- Bumper shell at the service end of a self-driving charging trolley, outdoors in rain and sun.
- Datum: x outward from the frame's end, y from the middle, z from the floor; mm.
- A steel bracket carries it: flat face at x = 111, 280 wide, z 266 to 350.
- Side skirts end at x = 0, y = ±380. The cover above starts at z = 411.
- White corner plates lie on flats from (17, ±377) to (80, ±325).
- LED strips 8 wide and 4 thick, centred on z = 282, and a camera must lie behind the bumper's front face. One strip runs across the middle, with a 4 mm lead at y = 152; a C-shaped one, z 216 to 348, lies at each end, with a 3 mm lead at y = ±293. Camera: bezel 134 × 22 × 4, body 124 × 18 × 30 behind it, centre y = −76, z = 249.
- Four 18 mm ultrasonic heads at y = ±219 and ±248, z = 185, looking 15° outward.
- A lidar housing sits against x = 122, with screws at y = ±70, z = 212 and its lead between them.
- 200 a year. The leading end takes the same outline with other openings, 200 more. Tool money: €10,000.

Both ends share one outline, so 400 shells a year can come off one tool. That suits vacuum forming and its cheap tool; an injection tool of this size would not fit €10,000. ASA stands sun and rain. The wall is drawn 3 mm throughout. Forming stretches the sheet to about 1.7 times its area, so it starts at 5 mm and comes out near 3 on average, thinner in the deep corners.

- The lamp field is sunk 8 mm. Strips and bezel, both 4 thick, then lie 4 behind the front face, and the field's inner face comes to x = 111, flat on the bracket.
- The field's sides taper by 3° so that the shell leaves the tool. Outer edges are rounded to 7 mm.
- The camera's slot is 124.6 × 18.6, which leaves 0.3 all round. The bezel covers it by at least 1.7.
- The 18 mm holes are drilled square to the slanting cheeks, which aims the heads 15° outward.
- The middle strip's lead hole is 6 across. One of 8 under a strip 8 wide would leave no edge to glue down against rain; 6 still passes the 4 mm lead and leaves 1 on each side.
- Openings are routed and drilled after forming, so the tool carries none of them and serves both ends.

The model, in CadQuery:

```python
"""Rear fascia."""

import math
import cadquery as cq

SIDES = (-1, 1)
BODY_Y = 380
ROOF = 1400
SONAR_HOLE = 18
COVER_T = 3
SEAM = 0.5
FASCIA_X, LAMP_DEPTH = 122, 8
FASCIA_SIDE = [(0, 126), (18, 127, 20), (FASCIA_X + 20, 163), (FASCIA_X + 20, 346), (20, 408, 20), (0, 409)]
FASCIA_PLAN = [(0, 377.7), (17, 377, 8), (80, 325, 12), (FASCIA_X, 172, 80), (FASCIA_X, 0)]
LAMP_FIELD = [(0, 231), (190, 231, 40), (305, 209, 24), (305, 355, 24), (190, 333, 40), (0, 333)]
LAMP_Z, LAMP_W = 282, 8
FASCIA_SONAR_YS, FASCIA_SONAR_Z = (219, 248), 185
CAMERA_Y, CAMERA_Z = -76, 249
CAMERA_BODY, CAMERA_PLAY = (124, 18, 30), 0.6  # behind its bezel, and what its slot in the fascia is larger
Z = cq.Vector(0, 0, 1)


def both(half):
    """An outline (u, v, radius) completed by its mirror image about v = 0."""
    return [p for p in half if p[1]] + [(p[0], -p[1], *p[2:]) for p in reversed(half) if p[1]]


def shifted(path, by):
    """An open path moved to its left; its corner radii grow or shrink with it."""
    spots = [cq.Vector(p[0], p[1], 0) for p in path]
    lefts = [Z.cross(b - a).normalized() for a, b in zip(spots, spots[1:])]
    out = []
    for p, spot, a, b in zip(path, spots, lefts[:1] + lefts, lefts + lefts[-1:]):
        moved = spot + (a + b) * (by / (1 + a.dot(b)))
        out.append((moved.x, moved.y, *(r - by * math.copysign(1, a.cross(b).z) for r in p[2:])))
    return out


def outline(corners):
    """A sketch through corners (u, v) or (u, v, radius)."""
    points = [p[:2] for p in corners]
    sketch = cq.Sketch().polygon(points + points[:1])
    for u, v, r in (p for p in corners if len(p) == 3):
        sketch = sketch.reset().vertices(cq.selectors.NearestToPointSelector((u, v, 0))).fillet(r)
    return sketch.reset()


def holes(plane, d, depth, centres=((0, 0),)):
    """Circles, extruded from a plane."""
    return cq.Workplane(plane).pushPoints(centres).circle(d / 2).extrude(depth)


def cheek(a, b, y, z, inset=0):
    """The upright plane through corners a and b of a cover's plan, at y and z; x runs from a toward b and z points out."""
    side = math.copysign(1, y)
    a, b = (cq.Vector(p[0], side * p[1], z) for p in (a, b))
    way = (b - a).normalized()
    normal = Z.cross(way) * side
    origin = a + (b - a) * ((y - a.y) / (b.y - a.y)) - normal * inset
    return cq.Plane(origin=origin, xDir=way, normal=normal)


FASCIA_SONARS = [cheek(*FASCIA_PLAN[2:4], s * y, FASCIA_SONAR_Z) for s in SIDES for y in FASCIA_SONAR_YS]


def prolonged(path, back):
    """A path whose two ends run on to x = -back."""
    a, b = ((-back, p[1] + (p[1] - q[1]) * (back + p[0]) / (q[0] - p[0])) for p, q in (path[:2], path[:-3:-1]))
    return [a, *path[1:-1], b]


def creases(body, back):
    """The sharp edges of a body, but for those of its back."""
    shape = body.val()
    sharp = []
    for edge in shape.Edges():
        middle = edge.positionAt(0.5)
        normals = [face.normalAt(middle) for face in edge.ancestors(shape, "Face").Faces()]
        if len(normals) == 2 and normals[0].dot(normals[1]) < 0.999 and middle.x > 0.01 - back:
            sharp.append(edge)
    return sharp


def plan_body(plan, inset, back):
    profile = outline(prolonged(shifted(both(plan)[::-1], inset), back))
    return cq.Workplane("XY").placeSketch(profile).extrude(ROOF + 20)


def fascia_body(inset=0, back=0):
    """The room that a fascia takes up, with its sunk lamp field, less inset all round."""
    field = [(-y, z, *r) for y, z, *r in LAMP_FIELD[-2:0:-1]] + LAMP_FIELD[1:-1]
    rim = outline(shifted([field[-1][:2], *field, field[0][:2]], 3 - inset)[1:-1])
    recess = (
        cq.Workplane("YZ", origin=(FASCIA_X - 70, 0, 0))
        .placeSketch(rim)
        .extrude(80, taper=-3)
        .cut(plan_body(FASCIA_PLAN[2:], LAMP_DEPTH + inset, back))
    )
    floor_edges = [e for e in creases(recess, back) if e.positionAt(0.5).x < FASCIA_X]
    recess = recess.newObject(floor_edges).fillet(inset + 2)

    body = (
        cq.Workplane("XZ", origin=(0, BODY_Y + 20, 0))
        .placeSketch(outline(prolonged(shifted(FASCIA_SIDE, inset), back)))
        .extrude(2 * (BODY_Y + 20))
        .intersect(plan_body(FASCIA_PLAN, inset, back))
    )
    body = body.newObject(creases(body, back)).fillet(7 - inset)
    body = body.cut(recess)
    return body.newObject(creases(body, back)).fillet(5 - inset)


POD_SCREWS = [(-70, 212), (70, 212)]
BAR_LEAD = (152, LAMP_Z)
LAMP_SEATS = [cheek(*FASCIA_PLAN[2:4], s * 299, LAMP_Z, LAMP_DEPTH) for s in SIDES]
FRONT = cq.Plane.named("YZ", (FASCIA_X, 0, 0))


def camera_slot(plane, play, depth):
    """Lets a bumper camera's body through."""
    slot = cq.Sketch().rect(CAMERA_BODY[0] + play, CAMERA_BODY[1] + play).vertices().fillet(4 + play / 2).reset()
    return cq.Workplane(plane).center(CAMERA_Y, CAMERA_Z).placeSketch(slot).extrude(depth)


def fascia_shell():
    fascia = fascia_body(0, -SEAM).cut(fascia_body(COVER_T, 10))
    for seat in FASCIA_SONARS:
        fascia = fascia.cut(holes(seat, SONAR_HOLE, -10))
    fascia = fascia.cut(holes(FRONT, 6, -20, [BAR_LEAD]))  # lead; the strip keeps an edge of 1 on each side to glue down
    fascia = fascia.cut(camera_slot(FRONT, CAMERA_PLAY, -20))
    for seat in LAMP_SEATS:
        fascia = fascia.cut(holes(seat, 6, -4, [(LAMP_W / 2, 0)]))
    return fascia


result = (
    fascia_shell()
    .cut(holes(FRONT, 4.5, -10, POD_SCREWS))
    .cut(holes(FRONT, 10, -10, [(0, POD_SCREWS[0][1])]))
)
```
